- Locks the folding hinge of a drone's rotor arm by hand, and frees it again. Gloves are likely.
- Datum: the hinge centre, z outward along the arm.
- Hull side: a 28.5 mm cylinder from z = -17 to 10. A 31 mm collar faces outward at z = -17. A rubber ring at z = -13 stands up to 29.2 mm across.
- Arm side: 28.5 mm up to z = 13, then an M28 x 1 external thread from z = 15 to 21, then a 26 mm carbon tube.
- Unlocked, the part must clear everything up to z = 10 and stay on the arm.
- Load: someone lifts the 9.2 kg aircraft by the motor, 273 mm out, which bends the joint with 25 N m.
- Outdoors, with grit and showers; 1,200 a year.

A turned sleeve bridges the joint from outside and stays captive on the tube. It is 6061-T6, cut from tube, 38 mm long and 34 mm across. Bore and thread are cut in one chucking so that they run true to each other.

The bore is 28.6 mm, 0.05 mm a side over the hinge. It also squeezes the rubber ring by 0.3 mm a side, and that drag keeps a tightened sleeve from shaking loose. The thread takes the last 7 mm. Its crests still pass the 26 mm tube, so after about seven turns the sleeve runs free along the arm. When locked, its mouth bears on the collar.

Four finger grooves, 2 mm wide and 0.6 mm deep, give grip for a pull along the arm. They run round the sleeve, though, so they give no hold against turning, and on a smooth outside a wet glove would slip. The 34 mm outside between the grooves therefore has a straight knurl of 1 mm pitch. It is cut 0.4 mm deep, which leaves crests 0.2 mm wide that spare the glove, and before the bore is finished; the grooves stay the weakest section. At a groove the section modulus is 1,460 mm³, so 25 N m makes only 17 MPa. A bevel inside the mouth leads it over the hinge and the ring.

The model, in build123d:

```python
"""Lock sleeve."""

import math
from build123d import *

HINGE_D = 28.5
TONGUE_END = 21
LOCK_THREAD = 28
LOCK_FROM = 15
SLEEVE_D = 34
SLEEVE_L = 38
SLEEVE_GROOVE = (32.8, 2)
SLEEVE_GROOVES = (-9, 5, 9, 13)
KNURL_TEETH, KNURL_DEPTH = 108, 0.4  # 1 mm pitch, shallower than the finger grooves


def rounded(corners, inset=0.0):
    """A face through anticlockwise corners (x, y, radius), moved in by inset."""
    marks = []
    for before, (x, y, r), after in zip(corners[-1:] + corners[:-1], corners, corners[1:] + corners[:1]):
        here = Vector(x, y)
        a, b = (here - Vector(*before[:2])).normalized(), (Vector(*after[:2]) - here).normalized()
        turn = math.atan2(a.cross(b).Z, a.dot(b))
        here += Vector(-a.Y - b.Y, a.X + b.X).normalized() * (inset / math.cos(turn / 2))
        r = r and max(r - inset * math.copysign(1, turn), 0.5)
        run = r * math.tan(abs(turn) / 2)
        marks.append((here - a * run, here + (b - a).normalized() * (r / math.cos(turn / 2) - r), here + b * run))
    edges = []
    for arc, following in zip(marks, marks[1:] + marks[:1]):
        if (arc[0] - arc[2]).length > 1e-6:
            edges.append(Edge.make_three_point_arc(*arc))
        edges.append(Edge.make_line(arc[2], following[0]))
    return Face(Wire(edges))


def turned(profile):
    """A body of revolution about z through (radius, z) or (radius, z, corner radius)."""
    with BuildPart() as body:
        revolve(Plane.XZ * rounded([(*p, 0)[:3] for p in profile]), Axis.Z)
    return body.part


def make_ring(bore, outside, length):
    """A plain ring from z = 0 upward; here it cuts the finger grooves."""
    with BuildPart() as ring:
        with BuildSketch():
            Circle(outside / 2)
            Circle(bore / 2, mode=Mode.SUBTRACT)
        extrude(amount=length)
    return ring.part


def sleeve_bore():
    """From the mouth, which slides over the hinge and tightens against the collar on the hull side, to the thread."""
    mouth, fit, thread = TONGUE_END - SLEEVE_L, HINGE_D / 2 + 0.05, LOCK_THREAD / 2
    return [(fit + 0.6, mouth), (fit, mouth + 1), (fit, LOCK_FROM - 1), (thread, LOCK_FROM - 1), (thread, TONGUE_END)]


def sleeve_profile():
    mouth, r = TONGUE_END - SLEEVE_L, SLEEVE_D / 2
    return [(r - 0.5, mouth), (r, mouth + 0.5), (r, TONGUE_END - 3), (r - 1.5, TONGUE_END)]


with BuildPart() as sleeve:
    add(turned(sleeve_profile() + sleeve_bore()[::-1]))
    with Locations([(0, 0, z) for z in SLEEVE_GROOVES]):  # finger grip
        add(make_ring(SLEEVE_GROOVE[0], SLEEVE_D + 2, SLEEVE_GROOVE[1]), mode=Mode.SUBTRACT)
    notch = KNURL_DEPTH * math.sqrt(2)
    with PolarLocations(SLEEVE_D / 2, KNURL_TEETH, 180 / KNURL_TEETH):  # straight knurl, grip for turning
        Box(notch, notch, 2 * SLEEVE_L, rotation=(0, 0, 45), mode=Mode.SUBTRACT)

result = sleeve.part
```
